Cover the rear bay of a machine cabinet and let its warm air out. Datum: the centre of the bay, x across, y along.

The frame is 50 mm tube round an opening 1,298 x 1,096 mm. The side rails have M5 threads at x ±674, y ±450. At −y the roof covers the end rail, whose outer edge is at y −598. At +y it shares a rail with the next roof, and the joint lies at y +573. The frame's sides are at x ±699.

A fan hangs under the centre and blows upward: 172 mm across, 0.8 kg, air passage 146 mm with a 70 mm hub, and M4 threads at x 0, y ±81. A light cable is taped to the underside.

Nobody stands on the roof. It is seen from a gallery, so it should match the white doors. 12 a year.

This is a plain cover, so I use 1.5 mm DC01 sheet, cut by laser and powder coated white. It measures 1,392 x 1,167 mm: 3 mm inside the frame's outer edges, and 1 mm short of the joint with its neighbour.

The fan blows through twelve slots of 6 x 150 mm at 12 mm pitch. Together they open about 10,800 mm², but only about 6,400 mm² of this lies straight over the fan's ring-shaped passage of 12,900 mm², so the air flow must be measured. The slots also keep fingers off the blades: these turn only about 11 mm under the sheet, so 13 mm below its upper face, and ISO 13857 asks for 10 mm behind a slot of 6 mm. Behind one of 8 mm it asks for 20 mm, 7 mm more than there is, and ten such slots at 16 mm pitch would leave no more open over the fan's passage. The fan's two 4.5 mm holes lie just beyond the slots' ends.

Four 5.5 mm holes take the M5 screws into the side rails.

Without folds, a sheet of this size sags several millimetres in the middle. Fan and cable do not mind, and nobody stands on it, so I keep it flat. If the sag shows from the gallery, a stiffener can be added.

The model, in build123d:

```python
"""Roof B."""

import math
from build123d import *

WIDTH, LENGTH = 1398, 2282
TUBE = 50
MID_X, MID_Y = WIDTH / 2, 1111  # half the cabinet's width; the shared rail's middle, from the cabinet's other end
POST_XS = (TUBE / 2, WIDTH - TUBE / 2)
BAY_B = LENGTH - MID_Y - 1.5 * TUBE
ROOF_PITCH, ROOF_INSET = 450, 3
ROOF_FAN_HOLES = [(0, -81), (0, 81)]
SHEET = 1.5
CENTRE, CUT = [(0, 0)], Mode.SUBTRACT


def spot(axis, u, v, along):
    return {"Z": (u, v, along), "X": (along, u, v), "Y": (u, along, v)}[axis]


def block(x0, x1, y0, y1, z0, z1, mode=Mode.ADD):
    with Locations(((x0 + x1) / 2, (y0 + y1) / 2, (z0 + z1) / 2)):
        Box(abs(x1 - x0), abs(y1 - y0), abs(z1 - z0), mode=mode)


def raise_sketch(sketch, a, b, axis="Z", mode=Mode.ADD):
    plane = {"Z": Plane.XY.offset(a), "X": Plane.YZ.offset(a), "Y": Plane.XZ.offset(-a)}[axis]
    extrude(plane * sketch, amount=abs(b - a), dir=spot(axis, 0, 0, math.copysign(1, b - a)), mode=mode)


def boss(d, a, b, at=CENTRE, axis="Z", mode=Mode.ADD):
    with BuildSketch() as section:
        with Locations(*at):
            Circle(d / 2)
    raise_sketch(section.sketch, a, b, axis, mode)


def drill(d, a, b, at=CENTRE, axis="Z"):
    boss(d, a, b, at, axis, CUT)


def pad(wide, long, radius, a, b, at=CENTRE, axis="Z", mode=Mode.ADD, rim=0):
    """A rectangle with round corners; with rim, only a band of that width inside its outline."""
    with BuildSketch() as section:
        with Locations(*at):
            RectangleRounded(wide, long, radius) if radius else Rectangle(wide, long)
            if rim:
                RectangleRounded(wide - 2 * rim, long - 2 * rim, radius - rim, mode=CUT)
    raise_sketch(section.sketch, a, b, axis, mode)


def pocket(wide, long, radius, a, b, at=CENTRE, axis="Z", rim=0):
    pad(wide, long, radius, a, b, at, axis, CUT, rim)


ROOF_HOLES = [(x - MID_X, k * ROOF_PITCH) for x in POST_XS for k in (-1, 1)]


def roof(bay):
    """Covers its bay, the end rail at -y and half of the middle rail; slots let the warm air out"""
    with BuildPart() as part:
        block(ROOF_INSET - MID_X, MID_X - ROOF_INSET, ROOF_INSET - TUBE - bay / 2, (bay + TUBE) / 2 - 1, 0, SHEET)
        drill(5.5, 0, SHEET, ROOF_HOLES)
        pocket(6, 150, 2, 0, SHEET, [(12 * (k - 5.5), 0) for k in range(12)])  # too narrow for a finger to reach the fan's blades
    return part.part


with BuildPart() as part:
    add(roof(BAY_B))
    drill(4.5, 0, SHEET, ROOF_FAN_HOLES)

result = part.part
```
